Each gripper of a small robot carries this plate, the passive half of a tool changer. Datum: centre of its coupling face.

- Posts at x ±10, with 4.48 mm shanks 3 long, pull 110 N each. Each has an M2.5 button-head screw (head 4.7 × 1.4) from behind and a 1.5 × 4 key pin at x ±12.7.
- The robot's plate has a rib 6.4 wide from y −17 to 13.4 and a ring 7.3 wide out to y −19, both 1.3 high. Half a turn out, the rib must be blocked.
- Gripper: 14 mm spigot, four M3 on a 20 mm circle at 45°, 3 mm dowels at y ±10.
- Stand: 1.5 mm blades, 42.5 mm apart along y.
- M5 ports at (±10, ±15.4), sealed on the flat face.
- Contact blocks, from x ±14.5 to the rim: seats 1.9 deep for their ears (end radius 2.9), M2 at (±17.4, ±8.7), and between the ears a tongue 12.6 wide that reaches the plate's back. Each has four 1.1 mm leads to the rim.

Keep it light, under 50 mm across and 8 mm thick. We need 800 a year.

A light plate full of threads and accurate holes is best milled from 7075-T6 and anodised. It is 45 mm across, so the stand's blades reach 1.25 mm under its rim; their slots are 2 mm wide with floors 42 mm apart.

The thickness, 6.2 mm, follows from the posts: a hole 3.7 mm deep for the shank, a 1 mm web, and a 1.5 mm recess for the screw's head. The hole is deeper than the shank, so the screw draws the post onto its shoulder. Both post holes are cut in one set-up, to hold their pitch.

The pocket is 9 mm wide and 3 mm deep, from y −20 to 14. It clears rib and ring one way round. Half a turn out, the rib would reach y 17 and lands on the face. Its corners have a 2.7 mm radius for the cutter. Channels 4 × 1.7 mm in the back take the leads to the rim.

CAD program (CadQuery, mm):

```python
"""Tool body."""

from math import cos, radians, sin, tan
import cadquery as cq

BODY_D = 45
BOLT_CIRCLE = 20  # for the gripper: 4 x M3 and two ISO 8734 dowels 3 on 20, pilot 14
PILOT_D, DOWEL_D = 14, 3
PORT_X, PORT_Y, PORT_D = 10, 15.4, 5  # air pass-throughs, M5 x 0.8
POST_X = 10
FLUTE_D, FLUTE_DEPTH, FLUTE_ANGLES = 3, 0.6, (45, 140, 220, 315)
BAY_X, BAY_R, BAY_FLARE = 14.1, 3.3, 15  # bay of a contact block
GAP_W, GAP_R = 13.2, 2.1  # the bay's opening to the back
SCREW_X, SCREW_Y, SCREW_D = 17.4, 8.7, 2  # block screws, M2
TOOL_T, TOOL_LEDGE, PILOT_MOUTH = 6.2, 1.9, 14.8
POCKET_W, POCKET_START, POCKET_END, POCKET_DEPTH, POCKET_R = 9, -20, 14, 3, 2.7  # takes the rib one way round only; a little long, to clear the ring
POCKET_BLEND = 1
TOOL_BOLT_D = 3  # M3 x 0.5
POST_HOLE_D, POST_HOLE_DEPTH, POST_SCREW_HOLE_D = 4.5, 3.7, 2.8
POST_CBORE_D, POST_CBORE_DEPTH = 7, 1.5  # breaks into the pilot bore
KEY_OFFSET = 2.7
KEY_HOLE_D = 1.55
STAND_SLOT_W, STAND_SLOT_Y = 2, 21  # for the fork of the tool stand
CHANNEL_X, CHANNEL_W, CHANNEL_DEPTH = 18.1, 4, 1.7  # in the back: four leads of 1.1 lie snugly in it, from a block to the rim
POSTS = [(POST_X, 0), (-POST_X, 0)]
FLUTE_RADIUS = (BODY_D + FLUTE_D) / 2 - FLUTE_DEPTH
FLUTES = [(FLUTE_RADIUS * cos(radians(angle)), FLUTE_RADIUS * sin(radians(angle))) for angle in FLUTE_ANGLES]


def bay_cutter(depth):
    """The bay of a contact block, flaring toward the rim."""
    corner_y = SCREW_Y + BAY_R * tan(radians(45 - BAY_FLARE / 2))
    far_x = BODY_D / 2 + BAY_R
    far_y = corner_y + (far_x - BAY_X) * tan(radians(BAY_FLARE))
    return (
        cq.Workplane("XY")
        .polyline([(BAY_X, corner_y), (BAY_X, -corner_y), (far_x, -far_y), (far_x, far_y)])
        .close()
        .extrude(-depth)
        .edges("|Z").edges("<X")
        .fillet(BAY_R)
    )


def gap_cutter(depth):
    """The opening through which a block's tongue reaches the back."""
    return (
        cq.Workplane("XY", origin=(BAY_X, 0, -depth))
        .box(BODY_D / 2 + BAY_R - BAY_X, GAP_W, depth, centered=(False, True, False))
        .edges("|Z").edges("<X")
        .fillet(GAP_R)
    )


def plate(thickness, ledge):
    """The fluted disc, the air ports and the bays for two contact blocks."""
    disc = (
        cq.Workplane("XY")
        .circle(BODY_D / 2)
        .extrude(-thickness)
        .pushPoints(FLUTES)
        .circle(FLUTE_D / 2)
        .cutBlind(-thickness)
    )
    for cutter in (bay_cutter(ledge), gap_cutter(thickness)):
        disc = disc.cut(cutter).cut(cutter.rotate((0, 0, 0), (0, 0, 1), 180))
    return (
        disc
        .rarray(2 * PORT_X, 2 * PORT_Y, 2, 2)
        .hole(PORT_D)
        .rarray(2 * SCREW_X, 2 * SCREW_Y, 2, 2)
        .hole(SCREW_D)
    )


pocket = (
    cq.Workplane("XY", origin=(0, POCKET_START, -POCKET_DEPTH))
    .box(POCKET_W, POCKET_END - POCKET_START, POCKET_DEPTH, centered=(True, False, False))
    .edges("|Z")
    .fillet(POCKET_R)
    .faces("<Z").edges()
    .fillet(POCKET_BLEND)
)

# slots for the fork of the stand
stand_slots = (
    cq.Workplane("XY", origin=(0, 0, -TOOL_T / 2))
    .pushPoints([(0, STAND_SLOT_Y + BODY_D / 2), (0, -STAND_SLOT_Y - BODY_D / 2)])
    .box(BODY_D, BODY_D, STAND_SLOT_W)
)

channels = (
    cq.Workplane("XY", origin=(0, -BODY_D / 2, -TOOL_T))
    .pushPoints([(CHANNEL_X, 0), (-CHANNEL_X, 0)])
    .box(CHANNEL_W, BODY_D / 2, CHANNEL_DEPTH, centered=(True, False, False))
)

body = (
    plate(TOOL_T, TOOL_LEDGE)
    .cut(pocket)
    .pushPoints([(0, 0)])
    .cskHole(PILOT_D, PILOT_MOUTH, 90)
    .polarArray(BOLT_CIRCLE / 2, 45, 360, 4)
    .hole(TOOL_BOLT_D)
    .pushPoints([(0, BOLT_CIRCLE / 2), (0, -BOLT_CIRCLE / 2)])
    .hole(DOWEL_D)
    .pushPoints(POSTS)
    .circle(POST_HOLE_D / 2)
    .cutBlind(-POST_HOLE_DEPTH)
    .pushPoints([(POST_X + KEY_OFFSET, 0), (-POST_X - KEY_OFFSET, 0)])
    .hole(KEY_HOLE_D)
    .faces("<Z")
    .workplane(origin=(0, 0, -TOOL_T))
    .pushPoints(POSTS)
    .cboreHole(POST_SCREW_HOLE_D, POST_CBORE_D, POST_CBORE_DEPTH)
    .cut(stand_slots)
    .cut(channels)
)

result = body
```
